The front right panel of a lobby robot's skirt hides its frame from 252 to 697 mm above the floor, and visitors lean on it with up to 200 N. It meets the left panel at the centre plane, where a strip glued behind both from 258 to 334 mm up holds them together, and the back panel at a cross plane, the datum for what follows. M4 threads wait behind its side 101 and 207 mm ahead, at a height of 270 mm, and 55 mm ahead at 440 mm. Inside, a scanner deck reaches 293 mm ahead at 256 mm, its beams 250 mm ahead up to 336 mm. Above 482 mm a separate waist, 160 mm to each side of the centre, must stay visible from the front. Ultrasonic sensors with two 16 mm transducers, 26 mm apart, look out at 347 mm: one on the centre plane, one 158 mm to the right, and one in the side 102 mm ahead. Make 60 a year.

A large painted shell at 60 a year suits vacuum forming. This one is ABS with a 4 mm wall, routed and drilled afterwards. Its side has 1.5° of draft from the cross plane, so it leaves the mould forward.

The front bulges to 298 mm over the scanner and falls back above a crease near 400 mm. From 482 mm up it is cut away to 161.5 mm from the centre, 1.5 mm outside the waist, so only a fin remains beside it. The cut's lower corner has a 36 mm radius.

If a visitor leans on the front edge, 91 mm ahead of the foremost screw, that screw takes 200 × (1 + 91/106) = 370 N. On 4 × 4 mm of plastic this is 23 MPa, which ABS bears for a short time.

Five 16.2 mm holes serve the sensors. The middle pair is shared with the left panel, one hole each, so the seam passes between them.

The part in CadQuery (millimetres):

```python
"""Right skirt. The floor is z = 0, the centre plane x = 0 and the cross plane y = 15; ahead is -y, and right is -x."""

import math
import cadquery as cq

COLUMN_Y = 15  # column, shoulders and neck
CLEAR = 4.5
SINK = 8.96  # ISO 10642 heads
POST = 30
POST_GRID = (170, 110)
POST_FACE = (POST_GRID[1] + POST) / 2
RIB_SCREW = 15
HIGH_SKIRT_RIB_Z = 440
DECK_SCREWS_Y = (-192, -86)
DECK_SCREW = 18
SHELL, DRAFT, SEAM = 4, 1.5, 0.3  # wall as formed, from sheet of 5 to 8; draft from the parting; half the gap between two shells
DECK_Z = 213
SLOT_Z = 252
SKIRT_W, SKIRT_LEAN, SKIRT_TOP, SCOOP = 205, 3.5, 697, (161.5, 482, 36)  # scoop: half width, height of its sill, corner radius
SKIRT_FRONT = [(235, 0, 298, 42, 36), (320, 0, 298, 42, 35), (397, 0, 297, 42, 34), (411, 0, 285, 43, 33), (482, 0, 181, 50, 27), (550, 0, 146, 50, 22), (672, 0, 108, 46, 18), (712, 9, 98, 44, 18)]
SONAR_D = 16
SONAR_PITCH = 26
SONAR_Z = 347
SONAR_X = 158
SIDE_SONAR_Y = -87


def sin(a):
    return math.sin(math.radians(a))


def cos(a):
    return math.cos(math.radians(a))


def tan(a):
    return math.tan(math.radians(a))


def facing(origin, normal):
    """An upright or leaning face; its y points up."""
    return cq.Plane(origin=origin, xDir=cq.Vector(0, 0, 1).cross(cq.Vector(*normal)), normal=normal)


def face_radius(half, bulge):
    return (half ** 2 + bulge ** 2) / (2 * bulge)


def half_plan(z, half, reach, bulge, corner, past=12):
    """The plan of the front shell at height z: straight sides, round corners, and a bulged face; it runs on past its parting."""
    big = face_radius(half, bulge)
    lean, start = tan(DRAFT), half - corner / cos(DRAFT)
    a, b, c = 1 + lean ** 2, -2 * (start * lean + reach - big), start ** 2 + (reach - big) ** 2 - (big - corner) ** 2
    v = (-b + math.sqrt(b * b - 4 * a * c)) / (2 * a)
    hub = cq.Vector(start - lean * v, v)
    out, side = (hub - cq.Vector(0, reach - big)).normalized(), cq.Vector(cos(DRAFT), sin(DRAFT))
    spots = [cq.Vector(half + lean * past, -past), hub + side * corner, hub + (side + out).normalized() * corner, hub + out * corner]
    p, q = ([(s * t.x, -t.y) for t in spots] for s in (-1, 1))
    return (
        cq.Workplane("XY", origin=(0, COLUMN_Y, z))
        .moveTo(*p[0])
        .lineTo(*p[1])
        .threePointArc(p[2], p[3])
        .threePointArc((0, -reach), q[3])
        .threePointArc(q[2], q[1])
        .lineTo(*q[0])
        .close()
        .val()
    )


def even(rows, count):
    """Rows at even steps, on curves that pass through the given ones and never overshoot them."""
    steps = [math.hypot(b[0] - a[0], max(abs(v - u) for u, v in zip(a[1:], b[1:]))) for a, b in zip(rows, rows[1:])]
    rates = [[(v - u) / h for u, v in zip(a, b)] for a, b, h in zip(rows, rows[1:], steps)]
    slopes = [rates[0], *([2 * p * q / (p + q) if p * q > 0 else 0 for p, q in zip(a, b)] for a, b in zip(rates, rates[1:])), rates[-1]]
    out = []
    for i in range(count):
        s, k = i * sum(steps) / (count - 1), 0
        while k < len(steps) - 1 and s > steps[k]:
            s, k = s - steps[k], k + 1
        t, h = s / steps[k], steps[k]
        out.append([(1 + 2 * t) * (1 - t) ** 2 * a + t * (1 - t) ** 2 * h * p + t * t * (3 - 2 * t) * b + t * t * (t - 1) * h * q
                    for a, b, p, q in zip(rows[k], rows[k + 1], slopes[k], slopes[k + 1])])
    return out


def eroded(fine, at, column, wall):
    """Where one side of the rows lies at a station once a wall is taken off it."""
    return min(r[column] - math.sqrt(wall ** 2 - (r[0] - at) ** 2) for r in fine if abs(r[0] - at) < wall)


def half_width(z):
    """The skirt's half width at its parting, at a height."""
    return SKIRT_W - (z - DECK_Z) * tan(SKIRT_LEAN)


def flank(y, z):
    """The flat right side of the skirt at y and z, seen from outside."""
    return facing((-(half_width(z) - abs(y - COLUMN_Y) * tan(DRAFT)), y, z), (-1, -tan(DRAFT), tan(SKIRT_LEAN)))


skirt_rows = [(z, half_width(z) - curl, *rest) for z, curl, *rest in even(SKIRT_FRONT, 1801)]


def skirt_skin(inset):
    sections = []
    for z, half, reach, bulge, corner in skirt_rows[::40]:
        if inset:
            big = face_radius(half, bulge) - inset
            bulge = big - math.sqrt(big ** 2 - (half - inset) ** 2)
            half, reach = (eroded(skirt_rows, z, i, inset) for i in (1, 2))
        sections.append(half_plan(z, half, reach, bulge, corner - inset))
    return cq.Workplane(obj=cq.Solid.makeLoft(sections))


def skirt_face(x, z):
    """The front of the skirt below its crease, seen from outside."""
    _, half, reach, bulge, _ = min(skirt_rows, key=lambda r: abs(r[0] - z))
    big = face_radius(half, bulge)
    return facing((x, COLUMN_Y - (reach - big + math.sqrt(big ** 2 - x ** 2)), z), (x / big, -math.sqrt(1 - (x / big) ** 2), 0))


# A formed half: its skin less all that lies within the wall, from the seam outward, between two heights.
limits = (
    cq.Workplane("XY")
    .box(999, 999, SKIRT_TOP - SLOT_Z - SEAM, centered=False)
    .translate((-SEAM - 999, COLUMN_Y - SEAM - 999, SLOT_Z + SEAM))
)
skirt = skirt_skin(0).intersect(limits).cut(skirt_skin(SHELL))

half, sill, corner = SCOOP
scoop = (
    cq.Workplane("XY")
    .box(2 * half, 800, SKIRT_TOP + 30 - sill, centered=(True, True, False))
    .edges("|Y and <Z")
    .fillet(corner)
    .translate((0, 0, sill))
)
skirt = skirt.cut(scoop)

# Countersunk clearance holes, for the rib's tab and the deck's tabs
screw = (
    cq.Workplane("XZ")
    .polyline([(0, 1), (SINK / 2 + 1, 1), (CLEAR / 2, (CLEAR - SINK) / 2), (CLEAR / 2, -SHELL - 1), (0, -SHELL - 1)])
    .close()
    .revolve(360, (0, 0, 0), (0, 1, 0))
    .val()
)
screw_faces = [flank(COLUMN_Y - (POST_FACE - RIB_SCREW), HIGH_SKIRT_RIB_Z)]
screw_faces += [flank(y, SLOT_Z + DECK_SCREW) for y in DECK_SCREWS_Y]
for face in screw_faces:
    skirt = skirt.cut(screw.moved(cq.Location(face)))

for face in (skirt_face(0, SONAR_Z), skirt_face(-SONAR_X, SONAR_Z), flank(SIDE_SONAR_Y, SONAR_Z)):
    sonars = (
        cq.Workplane(face)
        .workplane(offset=3)
        .pushPoints([(-SONAR_PITCH / 2, 0), (SONAR_PITCH / 2, 0)])
        .circle((SONAR_D + 0.2) / 2)
        .extrude(-(SHELL + 6))
    )
    skirt = skirt.cut(sonars)

result = skirt
```
